What stops a strapped flight pack from sliding and chafing on its hard tray? That is this part's job, on a small quadcopter.

The pack has a soft film skin, measures 34 × 105 × 24 mm and weighs 185 g. It lies lengthwise on the tray's centre, which is the datum. It slides in from one end, through an opening 33.3 mm high above the tray, and is changed after every flight.

The tray is flat glass-epoxy with two windows of 20 × 28 mm under the pack, which may be covered. Slots for the strap begin 17 mm to each side of the centre, and another slot begins 50.7 mm toward each end. All of them must stay open. Landings press the pack down with about 100 N. The part stays on the tray when the pack is taken out. We build ten craft a year.

The pad has to grip and cushion without covering a slot. At 32 × 96 mm it stops 1 mm short of the strap slots and 2.7 mm short of the end slots, yet lies under most of the pack. Less the tray's two windows, about 1,950 mm² carries the 100 N at 0.05 MPa. That would press soft open-cell foam flat, so the pad is of medium-firm closed-cell neoprene foam, which gives by about a quarter of its thickness at this pressure and grips the film.

It is 2 mm thick. Pad and pack together are 26 mm high, which leaves 7.3 mm of free height as the pack slides in.

For ten a year the outline is cut from foam sheet straight from the drawing, with no die to pay for. Corners of 1.5 mm radius are less likely to lift as packs slide over them. The underside is stuck to the tray.

The part in CadQuery (millimetres):

```python
"""Battery pad."""

import cadquery as cq

WINDOW_CORNER = 1.5
BATTERY_PAD = (32, 96, 2)


def make_pad(length, width, thickness):
    return (
        cq.Workplane("XY")
        .box(length, width, thickness, centered=(True, True, False))
        .edges("|Z")
        .fillet(WINDOW_CORNER)
    )


result = make_pad(*BATTERY_PAD)
```
